A robot's track drum is cast with its lug openings running out at one end, and this piece closes them so that the rubber track can't creep off sideways. From that end, the drum's barrel measures 19.56 mm across, growing by 1° a side, and is free for 2.25 mm; there the bars between the openings begin, 22.84 mm across. The drum is nickel-plated zinc. The track lies over both, and in a turn on the spot may push sideways with up to 1.1 N. The drum spins at about 470 rpm next to a fixed wall on its inner side. Two to a robot make 400,000 a year.

The ring is a flange added after casting, and it should look and wear like the drum beneath the same track. So it is die-cast zinc too, tumbled and nickel-plated. Its form lies wholly in one half of the die, so there is no parting step on the rim where the rubber runs.

It fills the free 2.25 mm. The outside is 22.84 mm, level with the bars beside it, so the track gets an even bed. The outer corner toward the free end is bevelled, 0.3 mm.

The bore is 19.72 mm at the bars and opens slightly toward the free end. That leaves a glue gap of 0.04 mm at the bars, which centres the ring, and 0.12 mm at the mouth. The bond covers about 140 mm², so a side push of 1.1 N means less than 0.01 MPa. Glue alone is enough.

CAD program (build123d, mm):

```python
"""Drum ring. It closes the drum's windows on the inner side."""

import math
from build123d import *

DRAFT = 0.7
DRUM_D = 23
DRUM_W = 9
WINDOW_W = 4.5
BARREL_D = 19.6
RING_W = (DRUM_W - WINDOW_W) / 2


def slope(length, angle=DRAFT):
    return length * math.tan(math.radians(angle))


def turned(*points):
    """A solid of revolution about Z through points (radius, z)."""
    return Solid.revolve(Face(Wire.make_polygon([(r, 0, z) for r, z in points])), 360, Axis.Z)


bore, rim = (BARREL_D + 0.2) / 2 - slope(WINDOW_W, 1) + 0.04, DRUM_D / 2 - slope(WINDOW_W, 1)
with BuildPart() as ring:
    add(turned((bore + slope(RING_W, 1), 0), (rim - 0.35, 0), (rim - 0.05, 0.3), (rim, RING_W), (bore, RING_W)))

result = ring.part
```
